Weather cover for a satellite antenna on top of a drone's motor pod. Datum: the upper face of the pod's lid, on the antenna's axis.

- The lid has an M20 x 1 thread that goes down to 8 mm below its face. Above the thread is a recess 21 mm across and 1.9 deep, with a mouth of 21.7, for an O-ring 18 x 1.5.
- The antenna is 14.6 mm across from 4 to 55.5 mm above the datum, narrowing to its top at 57.5. Below it a 16 mm rubber bung, 6 long, is squeezed in from 2 mm under the datum and holds its lead.
- Satellite signals must pass through the sides and top almost unweakened.
- Rain must not reach the antenna or the pod.
- People will grab it when they lift the aircraft.
- It can be replaced without opening the pod's electronics to the weather for long.
- 400 a year.

Signals exclude metal and carbon, and a hand's grip excludes a thin shell. Acetal passes radio, takes up little water and cuts clean threads, so the post is turned from bar in one piece; 400 a year is comfortable lathe work.

A 15 mm bore clears the antenna by 0.2 mm all round and squeezes the bung. It ends at 57.5 mm, under a closed roof of 3 mm. With 24 mm outside, the wall is 4.5 mm for most of the height. The foot widens to 26.4 mm, which covers the recess in the lid and gives the post a broad face to stand on when somebody pulls at it.

Above the M20 x 1 thread is a neck of 18.5 mm for the O-ring. In the 21 mm recess that leaves 1.25 mm for a 1.5 mm cord, so it is squeezed by a sixth. The neck's wall, 1.75 mm, is the thinnest place and would break first.

The part in FreeCAD (millimetres):

```python
"""GNSS post."""

import FreeCAD as App
import Part
from FreeCAD import Vector

POST_THREAD = 20
POST_STUD = 8
POST_H = 60.5
GNSS_D = 24
GNSS_BORE = 15
POST_ROOF = 3


def turned(profile):
    """Revolves (radius, length) points about z."""
    points = [Vector(r, 0, z) for r, z in profile]
    section = Part.Face(Part.makePolygon(points + points[:1]))
    return section.revolve(Vector(0, 0, 0), Vector(0, 0, 1), 360)


POST_THREAD_END = [(POST_THREAD / 2 - 0.7, -POST_STUD), (POST_THREAD / 2, 0.7 - POST_STUD), (POST_THREAD / 2, -2), (POST_THREAD / 2 - 0.75, -2), (POST_THREAD / 2 - 0.75, 0)]
GNSS_OUTSIDE = [(GNSS_D / 2 + 1.2, 0), (GNSS_D / 2 + 1.2, 3), (GNSS_D / 2 + 0.3, 16), (GNSS_D / 2, 16.3), (GNSS_D / 2, POST_H)]
outside = GNSS_OUTSIDE
bore = GNSS_BORE

post = turned([(bore / 2, -POST_STUD), *POST_THREAD_END, *outside, (0, POST_H), (0, POST_H - POST_ROOF), (bore / 2, POST_H - POST_ROOF)])
top_rim = [e for e in post.Edges if isinstance(e.Curve, Part.Circle) and abs(e.CenterOfMass.z - POST_H) < 0.01]
post = post.makeFillet(2, top_rim)

result = post
Part.show(result)
```
